This round base carries a mirror's post and hides its wall fixing. Heights are from the wall; the post's axis is the centre.

- Post: 26 mm foot, tapped M6 from below, seated 21 mm from the wall.
- Wall plate, its middle 2.5 mm above the centre: 46 × 30 × 2.5 mm. At top and bottom a 20 mm wide lug rises at 45 degrees away from the wall. The lugs' undersides leave the wall 18 mm from the plate's middle and end 24.5 mm from it, 6.5 mm high; their upper edges reach 8.3 mm.
- Two wall screws, 14 mm to each side, with heads up to 7.7 mm high and 15 mm washers. They may sit 2 mm off.
- The base must hook on, lock without play and come off with one hand tool, with nothing visible from the front.
- Load: 150 N downward, 82.5 mm from the wall.
- Chrome look; bathroom.
- 4,000 a year.

Both lugs lean outward, so an undercut rim can hook over the upper one and be wedged by the lower. The lip is 52 mm across and 3.5 mm high. Behind it a 45-degree undercut opens to 59 mm. The lip hooks 3 mm deep on the upper lug and passes the lower one with 2 mm to spare. An M5 cone-point screw, 4 mm from the wall on the underside, then runs under the lower lug, and both slopes pull the rim to the wall.

The outside is 68 mm. With the lower rim as fulcrum, the upper lug is pulled with 150 × 82.5 / 58 = 213 N.

Brass is gravity die-cast, which cores the hollow for the screw heads and saves most of the chips of turning from bar. Both sides are then turned, and the undercut is bored, since a die can't release it. Walls are 3 mm or more, except for 1.5 mm between the M5 hole and the back face. A spot face leaves 4 mm of brass under the post screw's head. Stepped coves shape the face, which is polished and chromed.

The part in FreeCAD (millimetres):

```python
"""Rosette."""

import math

import FreeCAD as App
import Part
from FreeCAD import Vector

ROSE_D, ROSE_H, RIM_H, RIM_ROUND = 68, 21, 12, 3
ROSE_COVES = ((30.5, 26, 15), (24.5, 19.5, 18))   # outer radius, inner radius, height reached
ROSE_TOP_R = 14.5
POST_SCREW_HOLE = 6.6
LIP_D, LIP_H, GROOVE_D, HOLLOW_H = 52, 3.5, 59, 9   # the skirt's lip is undercut at 45 degrees, for the plate's lug
CEILING_R, CROWN_R, CROWN_H, CROWN_ROUND = 24, 16, 16, 3   # cored hollow
SEAT_D, SEAT_H = 12, 17               # spot face for the post screw
SET_D = 5
SET_H = 4


def arc(x, z, radius, start, end):
    """Arc about (x, z) in the XZ plane, its angles measured from +Z towards +X."""
    return Part.Arc(*[
        Vector(x + radius * math.sin(a), 0, z + radius * math.cos(a))
        for a in (start, (start + end) / 2, end)
    ])


def level_radius(run, rise):
    """Radius of an arc that is level at one end and spans this run and rise."""
    return (run**2 + rise**2) / (2 * rise)


lip, groove = LIP_D / 2, GROOVE_D / 2

# rounded corner of the hollow
slope = math.atan2(CROWN_H - HOLLOW_H, CEILING_R - CROWN_R)
crown_round = arc(CROWN_R - CROWN_ROUND * math.tan(slope / 2), CROWN_H - CROWN_ROUND,
                  CROWN_ROUND, 0, slope)

rim_round = arc(ROSE_D / 2 - RIM_ROUND, RIM_H - RIM_ROUND, RIM_ROUND, math.pi / 2, 0)

# the lower cove ends in a small round, tangent to the cove and to the step above it
(outer, inner, height), (upper_outer, upper_inner, upper_height) = ROSE_COVES
step_round = 1
cove_r = level_radius(outer - inner, height - RIM_H)
lean = math.acos((RIM_H + cove_r - height + step_round) / (cove_r + step_round))
lower_cove = arc(outer, RIM_H + cove_r, cove_r, math.pi, math.pi + lean)
step_arc = arc(outer - (cove_r + step_round) * math.sin(lean), height - step_round,
               step_round, lean, 0)

run, rise = upper_outer - upper_inner, upper_height - height
cove_r = level_radius(run, rise)
upper_cove = arc(upper_outer, height + cove_r, cove_r,
                 math.pi, math.pi + math.atan2(run, cove_r - rise))

# the crowning arc runs level into the flat top
run, drop = upper_inner - ROSE_TOP_R, ROSE_H - upper_height
top_r = level_radius(run, drop)
top_arc = arc(ROSE_TOP_R, ROSE_H - top_r, top_r, math.atan2(run, top_r - drop), 0)

profile = Part.Wire([
    Part.makePolygon([
        top_arc.EndPoint,
        Vector(0, 0, ROSE_H),
        Vector(0, 0, CROWN_H),
        crown_round.StartPoint,
    ]),
    crown_round.toShape(),
    Part.makePolygon([
        crown_round.EndPoint,
        Vector(CEILING_R, 0, HOLLOW_H),
        Vector(groove, 0, HOLLOW_H),
        Vector(groove, 0, LIP_H + groove - lip),
        Vector(lip, 0, LIP_H),
        Vector(lip, 0, 0),
        Vector(ROSE_D / 2, 0, 0),
        rim_round.StartPoint,
    ]),
    rim_round.toShape(),
    Part.makeLine(rim_round.EndPoint, lower_cove.StartPoint),
    lower_cove.toShape(),
    step_arc.toShape(),
    Part.makeLine(step_arc.EndPoint, upper_cove.StartPoint),
    upper_cove.toShape(),
    top_arc.toShape(),
])

rosette = Part.Face(profile).revolve(Vector(0, 0, 0), Vector(0, 0, 1), 360)
rosette = rosette.cut(Part.makeCylinder(SEAT_D / 2, SEAT_H))
rosette = rosette.cut(Part.makeCylinder(POST_SCREW_HOLE / 2, ROSE_H))

# tapped M5, underneath
set_hole = Part.makeCylinder(SET_D / 2, ROSE_D, Vector(0, 1 - lip, SET_H), Vector(0, -1, 0))

result = rosette.cut(set_hole)
Part.show(result)
```
